A small turn button in a suitcase has to swivel on a fixed bracket, stay on it for good, and stop wherever it is left. The bracket is 1.5 mm steel with a 3.1 mm hole, and the button is 1.5 mm steel with a 4.2 mm hole. A wave washer of 4.3 by 9 mm, which works at a height of 0.9 mm, presses the button against the bracket. Clothes push the button away from the bracket with 25 N, 11.7 mm from the pivot, while its other end bears on the bracket 6 mm behind the pivot. The yearly need is 100,000.

A plain rivet would clamp the button tight, so this one has a shoulder. The shoulder is 4 mm across and 2.4 mm long: 1.5 mm for the button and 0.9 mm for the washer at its working height. Staking then stops at the shoulder, and the washer's friction stays the same from piece to piece.

Behind the shoulder, a 3 mm tail passes the bracket and is staked to a head 5 mm across and 1.2 mm high. The other head is 8 mm across, to carry the washer, with its edge bevelled so that cloth doesn't catch.

The push prises the button up about its rear end, so the rivet is pulled with 25 × 17.7 / 6 = 74 N. On the 3 mm tail that is 10 MPa, if the pull is central. At worst the tipped button bears on the front edge of the head, 4 mm off the axis. There it pulls with only 25 × 17.7 / 10 = 44 N, but also bends the tail with 44 × 4 = 177 N·mm. That makes 6 + 67 = 73 MPa, still well below the 200 MPa or so at which even soft C10C yields.

It is cold-headed in C10C steel, which flows well in heading and again in staking, and nickel-plated.

The part in CadQuery (millimetres):

```python
"""Pivot rivet. Its shoulder is staked to one sheet, so that the other can turn on it."""

import cadquery as cq

RIVET = 3
PIVOT_D = 4
PIVOT_L = 2.4
PIVOT_HEAD = 8
SHEET = 1.5
PIN_HEAD = 5
PIN_HEAD_H = 1.2


PIVOT_RIVET = [(RIVET / 2, 0), (PIVOT_D / 2, 0), (PIVOT_D / 2, PIVOT_L), (PIVOT_HEAD / 2, PIVOT_L), (PIVOT_HEAD / 2, PIVOT_L + 0.7),
               (PIVOT_HEAD / 2 - 1, PIVOT_L + PIN_HEAD_H), (0, PIVOT_L + PIN_HEAD_H)]

tail = -SHEET - PIN_HEAD_H

result = (
    cq.Workplane("XZ")
    .polyline([(0, tail), (PIN_HEAD / 2 - 0.4, tail), (PIN_HEAD / 2, tail + 0.4), (PIN_HEAD / 2, -SHEET), (RIVET / 2, -SHEET), *PIVOT_RIVET])
    .close()
    .revolve(360, (0, 0), (0, 1))
)
```
